This lid closes a greased toy gearbox and carries its motor. Origin: axle axis; z runs from the car's wall into the gearbox, in mm.

- Motor, behind the lid at (−32.5, −0.1): boss 6.1, 1.6 high; two M2 threads 17 apart on a line at 108°.
- Case: starts at z 2; round-ended, outside radius 15 and inside 13.5 about the line from x −30.5 to 7. Two flats cut its nose, at 114° either way from +x, and lean inward by 17° as z grows; inside, they stand 13.4 from the nose's centre (−30.5, 0) at z 3 and 13.3 at z 3.5. Screws 2.6 pass at (−23, −11.3), (15.5, 7), (−11.5, 11.2), (15.5, −7).
- Pins, 2 diameter, starting at z 1: first at (−21.9, 3.4), second at (−13.0, −3.5). Their wheels, tip radius 9.5, start at z 3 and 7.
- Axle: 5, from z 3 outward. Output gear: starts at z 11, with a recess 7.6 wide and 1.5 deep; it must stay in line before the axle arrives.

Pressing in the axle pushes the gear onto the lid with 420 to 830 N, estimated; the car backs the lid there. Make 200,000 a year.

Three jobs meet on the axle's line: bearing, guide for the loose output gear, and anvil for the press. One spigot does all three. It is 7.2 mm across and enters the gear's recess by 1.3 mm. A thicker one would soon touch the second wheel, whose tips pass at about 0.3 mm. Its bore is 5.1 mm over 7.8 mm. At the chamfered tip 15 mm² remain, so the press gives 28 to 55 MPa for a moment. Dry PA6 should bear that, and it runs well on greased steel.

The second pin is the awkward one: the first wheel's tips pass it at 0.7 mm. Its boss is therefore slim, 3.3 mm, and cut open toward that wheel; it still wraps most of the pin.

The plate is 2 mm thick, moulded with bosses and spigot in one. A lip 1.5 mm high centres it in the case and is left out wherever a wheel or boss needs the room. At the nose it is only 0.9 mm high: at 1.5 mm its top would run 0.12 mm into each of the case's two flats, and at 0.9 mm it clears them by 0.03 mm.

CAD program (CadQuery, mm):

```python
"""Gear case lid."""

import math
import cadquery as cq

DRAFT = 1
RIB_DRAFT = 0.6
CLEAR = 2.8
MODULE = 0.5
PINION_Z = 10
LAST_PINION_Z = 12
OUTPUT_Z = 42
FINE_MODULE, FINE_WHEEL_Z = 0.4, 46  # the two fast stages of each wheel's drive
LAYER = 4
FIRST_LAYER = 3
END_PLAY = 0.2
PIN_D = 2
PIN_Z = 1
RUNNING = 0.1
SLIP = 0.05
PIN_BOSS, SLIM_BOSS = 4, 3.3  # slim where the next wheel passes it
BOSS_FLAT = 0.6  # from the pin's axis: the drive's slim boss is cut open toward the first wheel, and still wraps its pin
PLATE = 2  # the lid's thickness
LIP_W, LIP_H = 1, 1.5  # the lip centres the lid in its case
NOSE_LIP_H = 0.9  # lower at the nose, where the case's flats lean in
MOTOR_BOSS = 6.1
DRIVE_MOTOR_SCREWS = [(0, 8.5), (0, -8.5)]
M2 = 2
CASE_R = 15
CASE_NOSE = -30.5
CASE_TAIL = 7
CASE_WALL = 1.5
DRIVE_TRAIN = (195, 142, 198)  # directions from the axle to the motor
CASE_CLOSING, CASE_MOUNTING = [(-23, -11.3), (15.5, 7)], [(-11.5, 11.2), (15.5, -7)]
AXLE_D = 5
GEAR_SPIGOT_D, GEAR_SPIGOT_L, LID_BEARING = 7.2, 1.5, 4.5  # the spigot holds the output gear in line until the axle comes


def toward(point, length, angle):
    return point[0] + length * math.cos(math.radians(angle)), point[1] + length * math.sin(math.radians(angle))


def turned(point, origin, angle):
    return toward(toward(origin, point[0], angle), point[1], angle + 90)


def centres(pinion, wheel, module=MODULE):
    return module * (pinion + wheel) / 2


SECOND_PIN = toward((0, 0), centres(LAST_PINION_Z, OUTPUT_Z), DRIVE_TRAIN[0])
FIRST_PIN = toward(SECOND_PIN, centres(PINION_Z, FINE_WHEEL_Z, FINE_MODULE), DRIVE_TRAIN[1])
DRIVE_MOTOR = toward(FIRST_PIN, centres(PINION_Z, FINE_WHEEL_Z, FINE_MODULE), DRIVE_TRAIN[2])
DRIVE_MOTOR_TURN = DRIVE_TRAIN[2] - 180


def level(z):
    return cq.Workplane("XY", origin=(0, 0, z))


def oblong(plane, x0, x1, y0, y1):
    return plane.moveTo((x0 + x1) / 2, (y0 + y1) / 2).rect(x1 - x0, y1 - y0)


def stroke(z, width):
    """A line of that width from the case's nose to its tail, with round ends."""
    return level(z).center((CASE_NOSE + CASE_TAIL) / 2, 0).slot2D(CASE_TAIL - CASE_NOSE + width, width)


def boss(point, d, tip, root):
    """A round boss or pocket: d is its size at the tip, and it widens toward the root."""
    height = tip - root
    root_r = d / 2 + height * math.tan(math.radians(RIB_DRAFT))
    return cq.Workplane(obj=cq.Solid.makeCone(root_r, d / 2, height, cq.Vector(*point, root)))


seat, inside = FIRST_LAYER + 2 * LAYER + GEAR_SPIGOT_L - END_PLAY, CASE_R - CASE_WALL - SLIP / 2
first_tip, second_tip = FIRST_LAYER - END_PLAY, FIRST_LAYER + LAYER - END_PLAY
motor_screws = [turned(p, DRIVE_MOTOR, DRIVE_MOTOR_TURN) for p in DRIVE_MOTOR_SCREWS]

free = level(PLATE)  # where no wheel or boss stands at the wall
for room in ((-60, CASE_NOSE - 3, -20, 20), (-2, CASE_TAIL, -20, 20), (CASE_TAIL + 5, 30, -3.5, 3.5)):
    free = oblong(free, *room)
free = free.extrude(LIP_H, taper=3)

lip = (
    stroke(PLATE, 2 * inside).extrude(LIP_H, taper=3)
    .cut(stroke(PLATE, 2 * (inside - LIP_W)).extrude(LIP_H, taper=-3))
    .intersect(free)
    .cut(oblong(level(PLATE + NOSE_LIP_H), -60, CASE_NOSE, -20, 20).extrude(LIP_H + 1 - NOSE_LIP_H))  # clears the case's flats
)

slim_boss = boss(SECOND_PIN, SLIM_BOSS, second_tip, PLATE).cut(
    oblong(
        cq.Workplane("XY", origin=(*SECOND_PIN, PLATE)).transformed(rotate=(0, 0, DRIVE_TRAIN[1])),
        BOSS_FLAT, SLIM_BOSS, -SLIM_BOSS, SLIM_BOSS,
    ).extrude(FIRST_LAYER + LAYER - PLATE, taper=-RIB_DRAFT)
)

lid = (
    stroke(PLATE, 2 * CASE_R).extrude(-PLATE, taper=DRAFT)
    .union(lip)
    .union(boss(FIRST_PIN, PIN_BOSS, first_tip, PLATE))
    .union(slim_boss)
    .union(boss((0, 0), GEAR_SPIGOT_D, seat, PLATE))
)

# straight holes, with a lead-in where something enters
lid = (
    lid.copyWorkplane(cq.Workplane(cq.Plane(origin=(*DRIVE_MOTOR, 0), xDir=(1, 0, 0), normal=(0, 0, -1))))
    .pushPoints([(0, 0)])
    .cskHole(MOTOR_BOSS + SLIP, MOTOR_BOSS + SLIP + 2 * 0.3, 90)
    .copyWorkplane(level(PLATE))
    .pushPoints(motor_screws)
    .hole(M2 + 0.3)
    .copyWorkplane(level(first_tip))
    .pushPoints([FIRST_PIN])
    .cskHole(PIN_D + SLIP, PIN_D + SLIP + 2 * 0.2, 90, first_tip - PIN_Z)
    .copyWorkplane(level(second_tip))
    .pushPoints([SECOND_PIN])
    .cskHole(PIN_D + SLIP, PIN_D + SLIP + 2 * 0.2, 90, second_tip - PIN_Z)
    .copyWorkplane(level(seat))
    .pushPoints([(0, 0)])
    .cskHole(AXLE_D + RUNNING, AXLE_D + RUNNING + 2 * 0.3, 90, seat - LID_BEARING)
    .cut(boss((0, 0), AXLE_D + 0.3, LID_BEARING, 0))
    .copyWorkplane(level(PLATE))
    .pushPoints(CASE_CLOSING + CASE_MOUNTING)
    .hole(CLEAR)
)

result = lid
```
